This side pipe of a gourd flute holds one note, D5, while its valve is open. Heights are from its socket's mouth. A 12.5 mm bore sleeve rises 28 mm around it, sealed by two O-rings, 10 x 1.5 mm. Ferrules, 12.5 mm bore and 27 mm long, sit below the mouth and at the foot, -188.5 mm. The reed plate is 25 x 6.5 mm, its tongue 18 mm. Corks 8 mm wide and 6 mm long close the bore on top and below the vent. The valve's cone shuts a 5 mm vent; its base needs a flat 6.5 mm wide and screws in 11 and 31.5 mm below the vent. A 3.8 mm guide rod is held 14.5 mm deep in the foot, 4.3 mm off axis, 97° round from the valve. The next pipe's side is 8 mm from this axis. Damp breath swells plant fibre 1.7%. 12,000 a year.

I turn it from bamboo, 13.5 mm outside with a 7 mm bore, and lacquer it. The raised node reaches 7.55 mm from the axis and clears the next pipe.

D5 has a quarter wave of 147 mm. The column is 136 mm, from the cork at +48 to the vent at -88; the vent and the reed's window add slightly more than the rest, because the tongue, which alone sounds about 370 Hz, raises the pipe's note a little.

Nine millimetres below the vent the bore narrows to 6.5 mm. The lower cork stops on that ledge, and both valve screws enter dead bore beneath it, where their holes leak nothing.

The tenon is 11.9 mm. It swells about 0.2 mm and has 0.6 mm of play, while O-rings in 10.1 mm grooves seal it. The reed lies on a flat 4.7 mm from the axis, just under the tenon's surface.

A flat 5.9 mm from the axis gives the valve its 6.5 mm width. The rod's groove breaks into the dead bore, which does no harm.

The part in OpenSCAD (millimetres):

```openscad
/* Short drone. */

$fn = 96;
eps = 0.01;

GLUE = 0.2;  // play on the diameter of a glued seat
D = 13.5;
TUBE = 13.5;
FERRULE = 27;
NODE_RISE = 0.8;
NODE_W = 2.5;
NODE_FLARE = 12;
BORE = 7;
FLAT = 4.7;
TONGUE_W = 2;
SPACING = 18.5;
NODE_GROOVE = 0.5;
PLUG_H = 6;
PLUG_LEAD = 0.75;
TUBE_WALL = 0.5;
TENON_PLAY = 0.6;
SEAT_LEAD = 1;
// glands for metric O-rings 10 x 1.5
CORD = 1.5;
CORD_SQUEEZE = 0.3;
GROOVE_W = 2;
GROOVES = [4, 18];
END = -188.5;
NODE = -45.5;
COLUMN = 48;  // top of the air column, for D5
VENT = -88;
VENT_D = 5;
// so far below its vent a drone's bore narrows, and its cork stopper sits on the ledge
LEDGE = 9;
FOOT_BORE = 6.5;
TONGUE = 18;
TIP_DROP = 5;
REED_MARGIN = 3.5;
SEAT_PLAY = 0.1;
// a window ends square at the tongue's root, so that the seat bears it
WINDOW_R = 0.75;
ROOT_ROOM = 0.15;
TIP_ROOM = 0.85;
TAIL_X = 14.2;
TAIL_D = 3.8;
TAIL_ROOT = 14.5;
TAIL_GROOVE_D = TAIL_D + GLUE;
TAIL_GROOVE_L = TAIL_ROOT - sqrt(pow(TAIL_GROOVE_D, 2) - pow(TAIL_D, 2)) / 2;
PILOT_D = 1.1;
WING_L = 11;
WING_X = 10;
WING_END = WING_X + WING_L / 2;
VALVE_TURN = 7;
VALVE_FLAT = 5.9;
FLAT_L = 42;
VALVE_SCREWS = [[-5, 0], [WING_END, 0]];  // the second holds the spring too, and its head is the open stop
PAD_X = -16;

groove_d = TUBE - 2 * (TUBE_WALL + CORD - CORD_SQUEEZE);
window_w = TONGUE_W + 2 * WINDOW_R;
reed_length = TONGUE + 2 * REED_MARGIN;

function arc_point(centre, radius, angle) = centre + radius * [cos(angle), sin(angle)];

module culm() {
    r = D / 2;
    inside = TUBE / 2 - TUBE_WALL;
    tenon = inside - TENON_PLAY / 2;
    seat = inside - GLUE / 2;
    top = COLUMN + PLUG_H;

    // The node's flares leave the culm tangentially
    flare_h = NODE_FLARE - NODE_W / 2;
    flare_r = pow(norm([NODE_RISE, flare_h]), 2) / (2 * NODE_RISE);
    flare_a = asin(flare_h / flare_r);
    flare_steps = 16;

    // The node's groove is an arc through both its edges
    ring_r = (pow(NODE_W / 2, 2) + pow(NODE_GROOVE, 2)) / (2 * NODE_GROOVE);
    ring_a = asin(NODE_W / 2 / ring_r);
    ring_x = r + NODE_RISE - NODE_GROOVE + ring_r;
    ring_steps = 24;

    rotate_extrude()
        polygon(concat(
            [
                [tenon, top],
                [tenon, 0],
                [seat, -SEAT_LEAD],
                [seat, -FERRULE],
                [r, -FERRULE]
            ],
            [for (i = [0 : flare_steps])
                arc_point([r + flare_r, NODE + NODE_FLARE], flare_r, 180 + flare_a * i / flare_steps)],
            [for (i = [1 : ring_steps - 1])
                arc_point([ring_x, NODE], ring_r, 180 + ring_a * (2 * i / ring_steps - 1))],
            [for (i = [0 : flare_steps])
                arc_point([r + flare_r, NODE - NODE_FLARE], flare_r, 180 - flare_a * (1 - i / flare_steps))],
            [
                [r, END + FERRULE],
                [seat, END + FERRULE],
                [seat, END],
                [FOOT_BORE / 2, END],
                [FOOT_BORE / 2, VENT - LEDGE],
                [BORE / 2, VENT - LEDGE],
                [BORE / 2, top - PLUG_LEAD],
                [BORE / 2 + PLUG_LEAD, top]
            ]
        ));
}

module glands() {
    rotate_extrude()
        for (z = GROOVES)
            translate([(groove_d + CORD) / 2, z])
                square([CORD, GROOVE_W], center = true);
}

// On both seats z points into the pipe; x points up on the reed's, down on the valve's
module reed_seat() {
    translate([0, FLAT, COLUMN - TIP_DROP - TONGUE / 2])
        rotate([90, -90, 0])
            children();
}

module valve_seat() {
    translate([0, VALVE_FLAT, VENT + PAD_X])
        rotate([90, 90, 0])
            children();
}

module flat(length) {
    translate([-length / 2, -D / 2, -D / 2])
        cube([length, D, D / 2]);
}

module window() {
    translate([(TIP_ROOM - ROOT_ROOM) / 2, 0, -eps])
        linear_extrude(FLAT + eps)
            offset(r = WINDOW_R)
                square([ROOT_ROOM + TONGUE + TIP_ROOM - 2 * WINDOW_R, window_w - 2 * WINDOW_R], center = true);
}

// The culm with its reed seat and window, which face +y.
module turned_pipe() {
    difference() {
        culm();
        glands();
        reed_seat() {
            flat(reed_length + 2 * SEAT_PLAY);
            window();
        }
    }
}

module valve_holes() {
    translate([PAD_X, 0, -eps])
        cylinder(d = VENT_D, h = VALVE_FLAT + eps);
}

module pilots() {
    for (p = VALVE_SCREWS)
        translate([p[0], p[1], -eps])
            cylinder(d = PILOT_D, h = VALVE_FLAT + eps);
}

// The tail lies in a round-bottomed groove, against its end
module tail_groove() {
    rotate(180 + VALVE_TURN)
        translate([SPACING - TAIL_X, 0, END])
            hull()
                for (x = [0, D / 2])
                    translate([x, 0, 0]) {
                        translate([0, 0, -1])
                            cylinder(d = TAIL_GROOVE_D, h = TAIL_GROOVE_L + 1);
                        translate([0, 0, TAIL_GROOVE_L])
                            sphere(d = TAIL_GROOVE_D);
                    }
}

difference() {
    turned_pipe();
    valve_seat() {
        flat(FLAT_L);
        valve_holes();
        pilots();
    }
    tail_groove();
}
```
